We need 9,000 a year of the nut that clamps a chuck's top jaw onto its serrated master jaw and lines it up sideways. It slides in a T-slot of the master jaw: 21 wide, 9 high, lower corners bevelled 2, with a throat 14 wide. The top jaw's seat lies 7.6 above the underside of the slot's shoulders, and its own groove is 14 wide and 5 deep.

Two M12 class 12.9 screws, 25 apart, come down from the top jaw and are tightened to 100 N m. They reach 7.4 below the shoulders. The slot's inner end is closed, 71 from the master jaw's outer end, and its corners there are rounded 10. From the innermost setting, where the screws' midpoint is 38.75 from the master jaw's outer end, the nut must shift 15 outward without standing out. Coolant reaches it.

Each screw pulls with about 100 / (0.2 × 0.012) = 42 kN. The head, 20 wide, bears 3 wide on each side of the throat. Over a length of 46 that makes 84,000 / (2 × 3 × 46) = 304 N/mm², so I choose 42CrMo4, hardened and tempered, rather than a soft steel.

The 46 length leaves 4.5 of steel beyond each thread. With the nut shifted 15 outward, its end still lies just inside the master jaw.

The head is 8.5 high in the 9 slot, with its lower corners bevelled to match. The tongue is ground to 13.96 for a close fit in both slots. It stands 12 high, so it enters the top jaw by 4.4 and stays clear of the groove's floor.

One section runs the whole length, so the nut is milled from bar and cut off. Both threads go right through. Blackening alone hardly holds off rust, so the nut is oiled after it, and again whenever the top jaw is changed.

CAD program (build123d, mm):

```python
"""T-nut."""

from build123d import *

PLAY = 0.04  # ground sliding fits
SLOT_W, BOLT_M, BOLT_PITCH = 14, 12, 25
TEE_BEVEL = 2
TNUT_L, TNUT_W, TNUT_HEAD, TNUT_H = 46, 20, 8.5, 12  # the trade's size, 20.5 high
TONGUE_W = SLOT_W - PLAY
UP = (Align.CENTER, Align.CENTER, Align.MIN)
DOWN = (Align.CENTER, Align.CENTER, Align.MAX)

with BuildPart() as nut:
    Box(TNUT_L, TNUT_W, TNUT_HEAD, align=DOWN)
    chamfer(nut.edges().filter_by(Axis.X).group_by(Axis.Z)[0], TEE_BEVEL)
    Box(TNUT_L, TONGUE_W, TNUT_H, align=UP)
    with GridLocations(BOLT_PITCH, 0, 2, 1):
        Hole(BOLT_M / 2)

result = nut.part
```
